Bevel gears push each other apart. In this robot wrist the push drives a small pinion shaft forward, and this pad stops it.
- Datum: the rear face of the wrist's aluminium nose. The pinion's flat steel end, 20 mm across, stands 1.5 mm behind it.
- The nose has a reamed 5 mm hole, 9.8 mm long, in line with the shaft.
- Peak thrust 70 N; the shaft turns at up to 420 rpm in either direction.
- The shaft may move forward no more than 0.1 mm, or the bevel gears lose their mesh.
- The gear room is filled with grease.
- The pad must stay in place when the nose is taken off.
- 200 wrists a year, one in each.

A rolling thrust bearing does not fit into 1.5 mm, and the load is small, so a plain pad will do. Phosphor bronze runs well against a greased steel face and wears before the pinion does.

The pad is a turned button, parted off from bar. Its head is 9 mm across and 2 mm thick, and is faced for each wrist to leave 0.05 mm to the pinion, half of what is allowed. A head turned straight to 1.45 mm would leave that only at nominal sizes. Two ball bearings set where the pinion stands, and each may be 0.12 mm under its nominal width, so the gap could grow to 0.29 mm, nearly three times what is allowed. So, with the nose off and the shaft pushed back, measure from the face that the nose sits on to the pinion, and face the head to 0.05 mm less, with its 0.3 mm chamfer cut anew. The narrowest bearings call for a head of 1.69 mm, so 2 mm is enough for any pair. The 8.4 mm flat inside the chamfer has 55 mm², so 70 N gives 1.3 MPa. At 420 rpm its edge rubs at under 0.2 m/s. Both are mild for bronze in grease.

The shank is 5.03 mm in a 5 mm hole, so it presses in and comes away with the nose. It is 7 mm long, well short of the hole's far end.

The part in build123d (millimetres):

```python
"""Thrust pad. Z runs forward along the pinion shaft's axis; the nose's rear face is at Z = 76, with the head behind it."""

import math
from collections import namedtuple
from build123d import *

STOCK = 3
LEAD_IN = 0.6
PITCH = {3: 0.5, 4: 0.7, 5: 0.8, 6: 1.0, 8: 1.25, 10: 1.5, 12: 1.75, 16: 2.0, 20: 2.5}
TAP_DRILL = {3: 2.5, 4: 3.3, 5: 4.2, 6: 5.0, 8: 6.8, 10: 8.5, 12: 10.2, 16: 14.0, 20: 17.5}
DRILL_POINT = 140


def top(z, x=0, y=0):
    return Plane((x, y, z), (1, 0, 0), (0, 0, 1))


def disc(d, u=0, v=0):
    return [(u, v, d / 2)]


def tangents(corners, grow=0.0):
    """The straight line from each corner of an outline to the next."""
    lines = []
    for (au, av, ar), (bu, bv, br) in zip(corners, [*corners[1:], corners[0]]):
        out = math.atan2(bv - av, bu - au) - math.acos((ar - br) / math.hypot(bu - au, bv - av))
        lines.append([(u + (r + grow) * math.cos(out), v + (r + grow) * math.sin(out)) for u, v, r in ((au, av, ar), (bu, bv, br))])
    return lines


Facing = namedtuple("Facing", "at us vs stock", defaults=[2 * STOCK])
Seat = namedtuple("Seat", "at d depth cored above lead", defaults=[0, 0, LEAD_IN])
BackFace = namedtuple("BackFace", "at d width through")  # a face inside a wall, cut by a disc that comes through the wall's bore
Pocket = namedtuple("Pocket", "at corners depth above", defaults=[0])
Turned = namedtuple("Turned", "start outside inside chamfer", defaults=[(), LEAD_IN])  # steps: (diameter, up to z)
WRIST_FACE = 76
PAD_SHANK = 5
PAD_HEAD = 2  # as turned; faced for each wrist to 0.05 less than the room in front of the pinion
THRUST_PAD = Turned(WRIST_FACE - PAD_HEAD, [(9, WRIST_FACE), (PAD_SHANK + 0.03, WRIST_FACE + 7)], chamfer=0.3)  # takes the mitre gears' thrust


def outline(corners, at=Plane.XY, grow=0.0):
    with BuildSketch(at) as sketch:
        if len(corners) == 1:
            with Locations(corners[0][:2]):
                Circle(corners[0][2] + grow)
        else:
            with BuildLine():
                sides = [Line(*ends) for ends in tangents(corners, grow)]
                for side, following in zip(sides, [*sides[1:], sides[0]]):
                    TangentArc(side @ 1, following @ 0, tangent=side % 1)
            make_face()
    return sketch.sketch.face()


def prism(corners, at, z0, z1, mode=Mode.ADD, grow=0.0):
    return extrude(outline(corners, at.offset(z0), grow), z1 - z0, dir=at.z_dir, mode=mode)


def spun(profile, at=Plane.XY):
    """A profile of (radius, z) or (radius, z, corner radius), revolved about the plane's normal."""
    with BuildPart() as round_part:
        with BuildSketch(Plane(at.origin, at.y_dir, at.x_dir)) as sketch:
            Polygon(*[point[:2] for point in profile], align=None)
            for r, z, corner in (point for point in profile if len(point) == 3):
                fillet(sketch.vertices().sort_by_distance((r, z, 0))[0], corner)
        revolve(axis=Axis(at.origin, at.z_dir))
    return round_part.part


def contour(turned, inner=False):
    """The outside or the bore of a turned piece as (radius, z), with a chamfer on every edge that stands out."""
    steps, into = (turned.inside or [(0, turned.outside[-1][1])], 1) if inner else (turned.outside, -1)
    points, start = [], turned.start
    for k, (d, end) in enumerate(steps):
        for z, way, beside in ((start, 1, k - 1), (end, -1, k + 1)):
            drop = into * (steps[beside][0] - d) / 2 if 0 <= beside < len(steps) else math.inf
            size = turned.chamfer if d and drop > turned.chamfer else 0
            points += [(d / 2 + into * size, z), (d / 2, z + way * size)][::way] if size else [(d / 2, z)]
        start = end
    return points


def stepped(turned):
    return spun(contour(turned) + contour(turned, True)[::-1])


def drill_point(d):
    return d / 2 / math.tan(math.radians(DRILL_POINT / 2))


def pilot_drill(holes):
    """Diameter and full depth of the drill that goes before a tap or reamer in a blind hole."""
    if holes.kind.startswith("tapped"):
        return TAP_DRILL[holes.d], holes.depth + 2 * PITCH[holes.d]
    return holes.d - 0.2, holes.depth + 1


def removed(cut):
    """The room that a machined feature leaves."""
    if isinstance(cut, Facing):
        return [cut.at * Solid.make_box(abs(cut.us[1] - cut.us[0]), cut.vs[1] - cut.vs[0], cut.stock, top(0, min(cut.us), cut.vs[0]))]
    if isinstance(cut, Pocket):
        return [prism(cut.corners, cut.at, -cut.depth, cut.above, Mode.PRIVATE)]
    if isinstance(cut, BackFace):
        return [prism(disc(cut.d), cut.at, -cut.width, 0, Mode.PRIVATE)]
    r = cut.d / 2
    floor, mouth = [(0, -cut.depth), (r, -cut.depth)], [(r, cut.above), (0, cut.above)]
    if isinstance(cut, Seat):
        return [spun(floor + ([(r, -cut.lead), (r + cut.lead, 0), (0, 0)] if cut.lead else mouth), cut.at)]
    if cut.kind in ("tapped", "reamed blind"):
        d, depth = pilot_drill(cut)
        floor = [(0, -depth - drill_point(d)), (d / 2, -depth), (d / 2, -cut.depth), (r, -cut.depth)]
    hole = spun(floor + mouth)
    return [cut.at.location * Pos(*point) * hole for point in cut.points]


def machine(cuts):
    for cut in cuts:
        add(removed(cut), mode=Mode.SUBTRACT)


turned = THRUST_PAD
cuts = ()

with BuildPart() as piece:
    add(stepped(turned))
    machine(cuts)

result = piece.part
```
